A ball screw that feeds a machine table is held endwise by two angular contact bearings, each 12 x 28 x 8 mm, and this part holds their outer rings on a wall. Taking the wall's face as datum, the bearings reach from 14 mm in front of it to 2 mm behind; the wall is 10 mm thick with a 34 mm H7 bore, four M4 screws on a 42 mm circle come through it into a cap ring in front of the bearings, and a 17 mm spacer turns behind them. The base plate lies 29 mm below the axis, the screw turns at up to 600 rpm and pushes or pulls with up to 500 N, and 12 are built a year.

Bearing seat and pilot must share one axis, which turning gives. The material is 6061-T6.

The flange is 52 mm across and 13.5 mm thick, and clears the base by 3 mm. A 33.97 mm pilot reaches 7 mm into the wall's bore. The bearing seat is 28 mm H7 and 15.5 mm deep, while the two bearings measure 16 mm. The outer rings therefore stand 0.5 mm proud, and the cap clamps them before it can touch the housing.

Behind the seat a lip 5 mm thick takes the thrust toward the wall. Its 24 mm bore leaves the spacer free to turn. It also carries the clamping force of the four screws, about 2.5 kN each. With the 500 N added, the lip is sheared by at most 10,500 / (π x 28 x 5) = 24 MPa, while 6061-T6 yields in shear at about 160 MPa.

Four 4.5 mm holes pass through the flange, so the same screws hold wall, housing and cap together.

CAD program (OpenSCAD, mm):

```openscad
// Bearing housing. Its open end lies on z = 0, and takes the two 7001 bearings.

$fn = 96;

SIDES = [-1, 1];
CLEARANCE = 4.5;  // M4
LEAD_IN = 0.5;
BASE_X1 = 352;
WALL_T = 10;
HOUSING_W = 53;
BEARING_WALL_X = BASE_X1 - HOUSING_W + WALL_T / 2;
SHOULDER_X = 285;  // where the screw seats on its fixed bearings
B6001 = [12, 17.1, 28, 8];
CARTRIDGE_D = 52;
CARTRIDGE_PILOT_D = 34;
CARTRIDGE_PILOT_L = 7;
CARTRIDGE_LIP_D = 24;
CARTRIDGE_PCD = 42;
CARTRIDGE_NIP = 0.5;  // the outer rings stand this proud, so that the cap clamps them
CARTRIDGE_L = BEARING_WALL_X - WALL_T / 2 - SHOULDER_X - CARTRIDGE_NIP;
CARTRIDGE_HOLES = [for (a = SIDES, b = SIDES) [a, b] * CARTRIDGE_PCD / sqrt(8)];

CARTRIDGE_SEAT = 2 * B6001[3] - CARTRIDGE_NIP;
CARTRIDGE_SPIGOT_D = CARTRIDGE_PILOT_D - 0.03;

end = CARTRIDGE_L + CARTRIDGE_PILOT_L;
eps = 0.01;

module body() {
    rotate_extrude()
        polygon([
            // flange
            [B6001[2] / 2 + LEAD_IN, 0],
            [CARTRIDGE_D / 2 - LEAD_IN, 0],
            [CARTRIDGE_D / 2, LEAD_IN],
            [CARTRIDGE_D / 2, CARTRIDGE_L],
            // spigot
            [CARTRIDGE_SPIGOT_D / 2, CARTRIDGE_L],
            [CARTRIDGE_SPIGOT_D / 2, end - LEAD_IN],
            [CARTRIDGE_SPIGOT_D / 2 - LEAD_IN, end],
            // lip and bearing seat
            [CARTRIDGE_LIP_D / 2, end],
            [CARTRIDGE_LIP_D / 2, CARTRIDGE_SEAT],
            [B6001[2] / 2, CARTRIDGE_SEAT],
            [B6001[2] / 2, LEAD_IN]
        ]);
}

module cap_screw_holes() {
    for (p = CARTRIDGE_HOLES)
        translate([p[0], p[1], -eps])
            cylinder(d = CLEARANCE, h = CARTRIDGE_L + 2 * eps);
}

difference() {
    body();
    cap_screw_holes();
}
```
